- Job: runs lengthwise under a cutting table's top and ties three legs into one welded frame.
- Datum: the beam's middle, on its top face, where the table top rests.
- Legs, 60 mm across the beam and 40 along it, are welded underneath at 0 and ±740 mm. They end 40 mm below the datum.
- Cross beams butt against the side faces, which stand 60 mm apart. At each leg, two M8 bolts pass right across the beam, 42 mm to either side of the leg's centre and 20 mm below the datum. They must stay tight in rough use.
- Two 20 mm square struts are welded underneath at ±290 mm.
- Load: up to 500 N midway between two legs.
- The top ends 940 mm from the middle; stay under it.
- Dry, linty room; 900 a year.

The legs and cross beams set the outside at 60 x 40 mm, so what remains is the wall, the length and the bolt holes. I saw the beam from S235 rectangular tube with a 2 mm wall, which welds readily to the legs.

On a 700 mm clear span, 500 N gives 88 N m. The section's 4900 mm³ brings that to 18 MPa, so nothing heavier is needed.

A bolt drawn tight across thin tube would squeeze its walls together. The six crossings are therefore drilled 14.2 mm through both walls, to take 14 mm sleeves that carry the clamping force. Each hole has a 0.8 mm chamfer, so that the weld can be ground flush and the cross beams seat flat.

At 1700 mm the beam runs 110 mm past the end legs' centres and stays well under the top. All holes lie on one line and are drilled in one jig.

CAD program (CadQuery, mm):

```python
"""Long beam: z runs along it, x across and y upright; the origin is the tube's centre, 20 below the datum on its top face."""

import cadquery as cq

LEG_W = 60
TUBE_WALL = 2
MID_ROW = 60
ROW_PITCH = 740
ROWS = (MID_ROW - ROW_PITCH, MID_ROW, MID_ROW + ROW_PITCH)
BEAM_H, LONG_BEAM_L = 40, 1700
BEAM_BOLT = 42
SLEEVE_HOLE = {6: 12.2, 8: 14.2}
WELD_CHAMFER = 0.8
SIDES = (-1, 1)


def slab(w, h, r, z0, z1):
    return cq.Workplane("XY").workplane(offset=z0).rect(w, h).extrude(z1 - z0).edges("|Z").fillet(r)


def box_tube(w, h, wall, z0, z1):
    return slab(w, h, 2 * wall, z0, z1).cut(slab(w - 2 * wall, h - 2 * wall, wall, z0, z1))


def sleeve_seats(tube, middles, m, width):
    """Holes through both walls of a tube, chamfered for the weld."""
    holes = cq.Workplane("YZ").pushPoints(middles).circle(SLEEVE_HOLE[m] / 2).extrude(width, both=True)
    return tube.cut(holes).faces("<X or >X").edges("%CIRCLE").chamfer(WELD_CHAMFER)


beam = box_tube(LEG_W, BEAM_H, TUBE_WALL, -LONG_BEAM_L / 2, LONG_BEAM_L / 2)
result = sleeve_seats(beam, [(0, y - MID_ROW + s * BEAM_BOLT) for y in ROWS for s in SIDES], 8, LEG_W)
```
